When a 12 kV circuit breaker opens, a hydraulic damper stops its drive lever. This part holds the damper upright between two steel walls.

- The walls are 200 mm apart. From the damper's axis they reach 31 mm to the rear and 44 mm to the front, and 58 mm below the damper's seat.
- The damper has an M25 x 1.5 thread along its body and two nuts, 32 mm across flats and 8 mm high. The body's lower end, 52 to 58 mm below the seat, has spanner flats 22 mm across. Its seat is 21 mm below the top of the pressed-in button.
- Fitters set its height with hand tools.
- Each opening brings 37 J, which the damper takes up in 7 mm, pushing straight down.
- 10,000 operations, indoors.
- 1,200 a year; no large dies.

Stopping 37 J in 7 mm takes 37/0.007 = 5,300 N on average. A hydraulic damper peaks at about 1.5 times that, so 8,000 N comes down in the middle of a 200 mm span. A flat strip would bend too far, so I fold a channel from 4 mm S235, 58 wide and 34 deep, with its flanges down.

The weakest section is at the damper's hole, where the modulus is about 1,940 mm³. Taken as simply supported, the channel sees 8,000 x 200/4/1,940 = 206 MPa at the peak, against a yield of 235. The welded ends make it stiffer than that.

The hole is plain, 25.5 mm, so the damper slides through and its two nuts clamp it at any height. Between the inner bends the web is flat for 42 mm. A nut measures 37 across its corners, so the lower one can turn inside the channel. The flanges keep an open spanner off it, so it is run up by hand. Then one spanner holds the body by its flats, 18 mm below the flanges, while another tightens the upper nut.

Laser and brake need no tool of their own. The bridge is welded to both walls and powder-coated with the housing.

The model, in build123d:

```python
"""Damper bridge. A channel between the partitions, under the drive lever."""

from build123d import *

PARTITION_X = 100
PARTITION_T = 4
DAMPER_D = 25
DAMPER_CHANNEL = (58, 34)
CUT = Mode.SUBTRACT


def outline(*corners):
    """A closed sketch through corners (u, v), or (u, v, fillet radius)."""
    area = sum(a[0] * b[1] - b[0] * a[1] for a, b in zip(corners, corners[1:] + corners[:1]))
    with BuildSketch() as sketch:
        Polygon(*[c[:2] for c in (corners if area > 0 else corners[::-1])], align=None)
        for u, v, radius in (c for c in corners if len(c) > 2):
            fillet(sketch.vertices().sort_by_distance((u, v, 0))[0], radius)
    return sketch.sketch


def circles(d, *centres):
    with BuildSketch() as sketch:
        with Locations(*(centres or [(0, 0)])):
            Circle(d / 2)
    return sketch.sketch


def folded(t, *line, radius=None):
    """The section of a bent sheet whose metal lies to the left of the line. The inside radius is t unless given."""
    radius = radius or t
    ways = [(Vector(b) - Vector(a)).normalized() for a, b in zip(line, line[1:])]
    near, far = [], []
    for point, before, after in zip(line, ways[:1] + ways, ways + ways[-1:]):
        mitre = (before + after) * (t / (1 + before.dot(after)))
        bend = before.cross(after).Z
        radii = [(), ()] if abs(bend) < 1e-6 else [(radius + t,), (radius,)][:: 1 if bend > 0 else -1]
        near.append((*point, *radii[0]))
        far.append((point[0] - mitre.Y, point[1] + mitre.X, *radii[1]))
    return outline(*near, *far[::-1])


def pad(sketch, axis, start, end, mode=Mode.ADD):
    """Extrudes a sketch along an axis. Its u, v are y, z for X; x, z for Y; x, y for Z."""
    plane, way = {"X": (Plane.YZ.offset(start), (1, 0, 0)), "Y": (Plane.XZ.offset(-start), (0, 1, 0)), "Z": (Plane.XY.offset(start), (0, 0, 1))}[axis]
    extrude(plane.location * sketch, amount=end - start, dir=way, mode=mode)


def drill(d, axis, start, end, *centres):
    pad(circles(d, *centres), axis, start, end, CUT)


half, depth = DAMPER_CHANNEL[0] / 2, DAMPER_CHANNEL[1]
with BuildPart() as p:
    pad(folded(PARTITION_T, (half, -depth), (half, 0), (-half, 0), (-half, -depth)), "X", -PARTITION_X, PARTITION_X)
    drill(DAMPER_D + 0.5, "Z", -PARTITION_T, 0)

result = p.part
```
